A washing robot trails its water hose. This arm turns freely on top of the robot and keeps the hose away from the tracks.

Datum: the swivel axis, and the underside of the round hub that carries the arm.
- Hub: aluminium, 28 mm across, 37 high, joined to the arm for good.
- The farthest corner of the tracks lies 576 mm from the axis; the hose must leave well beyond it.
- The hose is 11 mm thick. It leaves its crimped end level, 71 mm from the axis and 48 mm above the datum, and has to be guided from there to the tip.
- A lamp on the robot's lid reaches up to 21 mm below the datum, and the arm sweeps over it.
- The hose pulls the tip down with 30 N.
- Sun and water all year; 200 arms a year.

The hose needs both a beam and a guide, and a tube is both. I use 25 x 25 x 2 mm square tube in 6063-T6, sawn to end 658 mm from the axis, 82 mm beyond the farthest track corner.

The hose starts above the arm, so a slot in the top wall lets it sink inside. It runs from 88 to 228 mm: it begins beyond the crimped end, and its 140 mm let the hose come down at a gentle angle. At 18 mm wide it passes the 11 mm hose with an edge strip, and leaves the side walls whole. Its corners are rounded to 5.5 mm.

The slot's inner end sees the highest stress. There 30 N at 570 mm gives 17,100 N mm, and the open section, with about 10,400 mm⁴, sees 25 MPa, a sixth of the tube's yield strength of about 160 MPa.

The weld at the hub is the weak section. There 30 N at 644 mm gives 19,300 N mm, and the whole tube, with about 16,300 mm⁴, sees 15 MPa. But welding softens 6063-T6 to a yield strength of about 65 MPa, which leaves a factor of four. That holds.

The inner end is milled to a 28 mm cope, so that it wraps round the hub and gives the weld a close joint.

Rain enters by the slot, the hub closes the inner end, and at the tip a slit rubber plug holds the hose in a 14 mm hole, so without drains water would stand 3.5 mm deep on the tube's floor. Two 5 mm holes in the bottom wall let it out, 50 and 635 mm from the axis: clear of the metal that the weld softens, and of the plug. At the inner one 30 N at 608 mm gives 18,200 N mm, and the tube, with about 14,900 mm⁴ left there, sees 16 MPa, less than at the slot.

CAD program (FreeCAD, mm):

```python
"""Hose arm. Square tube, coped to the hub; the hose comes up through its slot.
The origin lies on the swivel axis at the tube's mid-height, 12.5 above the hub's underside; x runs to the tip."""

import FreeCAD as App
import Part
from FreeCAD import Vector

BOOM = 25
BOOM_WALL = 2
BOOM_L = 658
BOOM_SLOT_X, BOOM_SLOT_W = (88, 228), 18
BOOM_DRAINS, BOOM_DRAIN_D = (50, 635), 5  # in the bottom wall, for the rain that enters by the slot
SWIVEL_D = 28
BOOM_START = 7.5


def square_bar(width):
    return Part.makeBox(BOOM_L - BOOM_START, width, width, Vector(BOOM_START, -width / 2, -width / 2))


def boom_slot():
    slot = Part.makeBox(BOOM_SLOT_X[1] - BOOM_SLOT_X[0], BOOM_SLOT_W, BOOM, Vector(BOOM_SLOT_X[0], -BOOM_SLOT_W / 2, 0))
    return slot.makeFillet(5.5, [e for e in slot.Edges if e.BoundBox.ZLength > BOOM / 2])


part = square_bar(BOOM).cut(square_bar(BOOM - 2 * BOOM_WALL))

# the half turn keeps the cylinder's seam clear of the tube
cope = Part.makeCylinder(SWIVEL_D / 2, 2 * BOOM, Vector(0, 0, -BOOM))
part = part.cut(cope.rotated(Vector(0, 0, 0), Vector(0, 0, 1), 180))

part = part.cut(boom_slot())
for x in BOOM_DRAINS:
    part = part.cut(Part.makeCylinder(BOOM_DRAIN_D / 2, 3 * BOOM_WALL, Vector(x, 0, -BOOM / 2 - 1.5 * BOOM_WALL)))

result = part.removeSplitter()
Part.show(result)
```
